Please design the lower of two plates that hold a hexacopter's six arms; 200 a year. Take the hub centre as datum, with one arm along -y and the rest every 60 degrees.

Each 25 mm arm tube rests in two clamps, centred 65 and 115 mm out. Each clamp is 10 mm along the tube and 44 mm across, with M3 screws 18 mm to each side of the arm line and 2 mm locating pips 8 mm to each side. The screws come from above, and nobody can hold anything below. In flight the inner clamp presses down with 116 N.

The landing gear hangs on four M3 screws at x ±59, y ±48, each taking 40 N. A power board uses M3 squares of 30.5 or 45 mm. Battery leads come up through the middle, and speed controllers are tied down between the arms. Dry outdoor use; keep it light and clear to radio.

Everything attaches to two flat faces, so a plate routed from 2 mm phenolic laminate does the job without tooling, and it doesn't screen radio as carbon would.

The outline has twelve sides. A 44 mm flat lies under each arm, 120 mm out, flush with the outer clamp. Since nothing can be held from below, the 24 clamp holes are 4.25 mm, for broaching nuts that stay in the plate. Pip holes are 2.25 mm, an easy fit on 2 mm pips.

Between the arms I cut six 80 x 22 mm windows and six 20 mm ports, which save mass and give the ties somewhere to pass. The windows leave a strip about 19 mm wide under each tube, linking its two clamps. A 32 mm centre hole passes the battery leads and still leaves nearly 4 mm of laminate to the nearest board holes. Board and gear holes are 3.4 mm, clear for M3.

CAD program (CadQuery, mm):

```python
"""Lower plate."""

import math

import cadquery as cq

SHEET = 2
M3_CLEAR = 3.4
PRESS_NUT_HOLE = 4.25
ARMS = 6
CLAMP_W = 44
CLAMP_T = 10
CLAMP_PITCH = 36
PIP_PITCH = 16
PIP_HOLE = 2.25
HUB_R = 120  # centre to the flat under each arm
HUB_CLAMPS = (65, HUB_R - CLAMP_T / 2)
HUB_CORNER = 2
WINDOW_R, WINDOW_L, WINDOW_W = 91, 80, 22
PORT_R, PORT_D = 47, 20
LOWER_BORE = 32  # for the battery leads
BOARD_SQUARES = (30.5, 45)  # the standard M3 patterns of flight controllers and power boards
GEAR_X, GEAR_Y = 59, 48


def arm_pairs(radius, pitch):
    """Two points across each arm, pitch apart, at a distance along the arm."""
    points = []
    for arm in range(ARMS):
        angle = math.radians(360 / ARMS * arm - 90)
        for side in (-1, 1):
            y = side * pitch / 2
            points.append(
                (
                    radius * math.cos(angle) - y * math.sin(angle),
                    radius * math.sin(angle) + y * math.cos(angle),
                )
            )
    return points


def centre_plate(screw_hole):
    """What the two centre plates share: outline, windows between the arms and the clamps' holes."""
    plate = (
        cq.Workplane("XY")
        .polyline(arm_pairs(HUB_R, CLAMP_W))
        .close()
        .extrude(SHEET)
        .edges("|Z")
        .fillet(HUB_CORNER)
        .faces(">Z")
        .workplane(origin=(0, 0, 0))
        .polarArray(WINDOW_R, 0, 360, ARMS)
        .slot2D(WINDOW_L, WINDOW_W, 90)
        .cutThruAll()
        .faces(">Z")
        .workplane(origin=(0, 0, 0))
        .polarArray(PORT_R, 0, 360, ARMS)
        .hole(PORT_D)
    )
    for radius in HUB_CLAMPS:
        for pitch, diameter in ((CLAMP_PITCH, screw_hole), (PIP_PITCH, PIP_HOLE)):
            plate = (
                plate.faces(">Z")
                .workplane(origin=(0, 0, 0))
                .pushPoints(arm_pairs(radius, pitch))
                .hole(diameter)
            )
    return plate


blank = centre_plate(PRESS_NUT_HOLE)
plate = blank.faces(">Z").workplane(origin=(0, 0, 0)).hole(LOWER_BORE)
for square in BOARD_SQUARES:
    plate = (
        plate.faces(">Z")
        .workplane(origin=(0, 0, 0))
        .rarray(square, square, 2, 2)
        .hole(M3_CLEAR)
    )
plate = (
    plate.faces(">Z")
    .workplane(origin=(0, 0, 0))
    .rarray(2 * GEAR_X, 2 * GEAR_Y, 2, 2)
    .hole(M3_CLEAR)
)

result = plate
```
